This small part stops a bag hook from sinking through its clamp until a finger releases it. Datum: the hook rod's axis; forward is toward the clamp's nose.

- Rod: stainless, 6 mm, loaded downward with 30 N.
- The part lies in a slot. A step in the slot's floor supports it 10.5 mm forward of the axis; behind the step the floor is 2.5 mm lower.
- A pole's surface stands 8.8 mm behind the axis.
- A spring, 8.5 mm outside, presses down round the rod.
- Below the slot the clamp is 25 mm high. Its nose reaches 19.5 mm forward and has an upright notch 8 mm wide, with its floor at 13.5 mm. The finger pushes here, toward the rod.
- Grip must not depend on a friction above 0.1.
- A year's need is 450, three to an instrument.

The rod's weight can do the gripping if it tilts a plate on the step. Hard stainless strip 301, 0.8 mm thick, gives edges that bite and a tail that can serve as the trigger. It is laser-cut and bent; the hole is reamed to 6.07 mm last.

At this play the plate bites at 4°, with its edges 1.22 mm apart in height. Supported 10.5 mm out, it locks from a friction of 1.22/(2 x 10.5) = 0.06.

A disc of 14 mm seats the spring and clears the pole by 1.8 mm. From it a tail 7 mm wide runs forward over the step. There it bends with 30 x 4.4 = 133 N mm, or 178 MPa, low for hard strip.

At 18 mm the tail turns down by 15 mm into the notch, whose 8 mm width keeps it from swinging. Pushing its end in by 1 mm levels the plate. The inner bend radius is four times the thickness, as the strip is hard.

The part in CadQuery (millimetres):

```python
"""Hook latch."""

import cadquery as cq

HOOK_D = 6
LATCH_T = 0.8
HOOK_PLAY = 0.07
LATCH_W = 14
TRIGGER = (7, 15)
TRIGGER_X = -18

wide, long = TRIGGER
half = LATCH_T / 2
inner = 4 * LATCH_T
outer = inner + LATCH_T

# The section of the bent sheet
trigger = (
    cq.Workplane("XZ")
    .moveTo(0, half)
    .lineTo(TRIGGER_X - half + outer, half)
    .tangentArcPoint((TRIGGER_X - half, half - outer), relative=False)
    .lineTo(TRIGGER_X - half, -long)
    .lineTo(TRIGGER_X + half, -long)
    .lineTo(TRIGGER_X + half, -half - inner)
    .tangentArcPoint((TRIGGER_X + half + inner, -half), relative=False)
    .lineTo(0, -half)
    .close()
    .extrude(wide / 2, both=True)
)

latch = (
    cq.Workplane("XY")
    .circle(LATCH_W / 2)
    .extrude(LATCH_T / 2, both=True)
    .union(trigger)
    .faces(">Z")
    .workplane(origin=(0, 0, 0))
    .hole(HOOK_D + HOOK_PLAY)
)

result = latch
```
